Between a gearmotor and a rover's wheel, this part carries up to 2.94 N m and a 100 N wheel load that acts 50 mm outside the body's wall. All distances run from that wall: the motor's 6 mm shaft ends at 16 mm, with a flat 2.5 mm off its axis from 4 mm on; a ball bearing with a 20 mm bore sits from 33 to 40 mm; the bought wheel has a 17 mm hex socket from 42 to 50 mm, then a 3.5 mm web and an M12 x 1 lock nut 12 mm high. Round the shaft there is room for 18 mm diameter up to 4 mm, 20 mm up to 7 mm and 29 mm beyond; keys reach in from the side at 7 and 13 mm, the wheel must not pull off, and 600 are needed a year in wet use.

Everything lies on one axis, so the hub is turned from 7075-T6 bar, and only the hexagon is milled. It starts 2 mm from the wall and is 65 mm long. Bare 7075-T6 pits in the wet, so the hub is black anodised; its sizes hold after that.

The inner end is a 16 mm stem with a 6 mm bore and two M4 set screws on the shaft's flat, in line with the key openings. They carry the torque only. A 22 mm collar behind the bearing stops the wheel from pulling off. The journal is 20.01 mm for a light press fit, which also has to hold the wheel against a push inward.

The bearing goes on from the wheel's end, so the hexagon's corners are turned down to 19.4 mm and pass through its bore. The hexagon ends in a shoulder at 50 mm, against which the nut clamps the wheel's web.

At the bearing, 100 N x 13.5 mm bends a section of 19.5 mm by about 2 MPa. Bearing and wheel sizes set the diameters, not strength.

CAD program (build123d, mm):

```python
"""Hub. z = 0 is its inner end, 2 mm outside the wall, and +z points to the wheel."""

import math
from build123d import *

TRACK = 300
BODY_W = 200
PLATE = 4
INNER_W = BODY_W - 2 * PLATE
SHAFT_D = 6
SHAFT_L = 20
MOTOR_X = INNER_W / 2
WHEEL_BEARING_BORE = 20
WHEEL_BEARING_W = 7
WHEEL_BEARING_Z = 33
HEX_AF = 17
HEX_L = 8.5
AXLE_THREAD = 12
AXLE_THREAD_L = 17
HUB_OUT = 2  # from the wall to the hub's inner end
HUB_X = BODY_W / 2 + HUB_OUT
HUB_SHOULDER = TRACK / 2 - HUB_X
HUB_L = HUB_SHOULDER + AXLE_THREAD_L
HUB_STEM_D, HUB_COLLAR_D, HUB_COLLAR_W, HUB_EDGE = 16, 22, 2, 0.5  # the collar behind the bearing keeps the wheel on
JOURNAL_D, JOURNAL_Z, JOURNAL_LEAD = WHEEL_BEARING_BORE + 0.01, WHEEL_BEARING_Z - HUB_OUT, 1  # k5
UNDERCUT_D, UNDERCUT_W = 19.5, 1
HUB_CORNER_D, HUB_END_D, HUB_LEAD = 19.4, 16, 1.2
HUB_RELIEF_D, HUB_RELIEF_W, HUB_TIP = 10.5, 2, 0.8
HUB_BORE_L = MOTOR_X + SHAFT_L - HUB_X + 0.5
HUB_DRILL_D, HUB_DRILL_L, HUB_MOUTH = 5.8, 15.5, 0.4
SET_SCREWS = (5, 11)
HUB_RAMP = (HUB_COLLAR_D - HUB_STEM_D) / 2
HUB_STEM = [(HUB_STEM_D / 2 - HUB_EDGE, 0), (HUB_STEM_D / 2, HUB_EDGE), (HUB_STEM_D / 2, JOURNAL_Z - HUB_COLLAR_W - HUB_RAMP), (HUB_COLLAR_D / 2, JOURNAL_Z - HUB_COLLAR_W), (HUB_COLLAR_D / 2, JOURNAL_Z)]
HUB_NOSE = [(JOURNAL_D / 2, JOURNAL_Z), (JOURNAL_D / 2, JOURNAL_Z + WHEEL_BEARING_W), (HUB_CORNER_D / 2, JOURNAL_Z + WHEEL_BEARING_W + JOURNAL_LEAD), (HUB_CORNER_D / 2, HUB_SHOULDER - HUB_LEAD),
            (HUB_END_D / 2, HUB_SHOULDER), (AXLE_THREAD / 2, HUB_SHOULDER), (AXLE_THREAD / 2, HUB_L - HUB_TIP), (AXLE_THREAD / 2 - HUB_TIP, HUB_L)]

point = HUB_DRILL_D / 2 / math.tan(math.radians(59))
bore = [(0, HUB_DRILL_L + point), (HUB_DRILL_D / 2, HUB_DRILL_L), (HUB_DRILL_D / 2, HUB_BORE_L), (SHAFT_D / 2, HUB_BORE_L), (SHAFT_D / 2, HUB_MOUTH), (SHAFT_D / 2 + HUB_MOUTH, 0)]
with BuildPart() as hub:
    with BuildSketch(Plane.XZ):
        Polygon(*HUB_STEM, *HUB_NOSE, (0, HUB_L), *bore, align=None)
        for d, z, width in ((UNDERCUT_D, JOURNAL_Z, UNDERCUT_W), (HUB_RELIEF_D, HUB_SHOULDER, HUB_RELIEF_W)):  # reliefs of journal and thread
            with Locations((d / 2, z)):
                Rectangle(HUB_COLLAR_D, width, align=Align.MIN, mode=Mode.SUBTRACT)
    revolve(axis=Axis.Z)
    with BuildSketch(Plane.XY.offset(HUB_SHOULDER)):
        Circle(HUB_COLLAR_D / 2)
        RegularPolygon(HEX_AF / 2, 6, major_radius=False, mode=Mode.SUBTRACT)
    extrude(amount=-HEX_L, mode=Mode.SUBTRACT)
    with BuildSketch(Plane.XZ):  # M4 for the set screws
        with Locations(*[(0, z) for z in SET_SCREWS]):
            Circle(2)
    extrude(amount=-HUB_STEM_D, mode=Mode.SUBTRACT)

result = hub.part
```
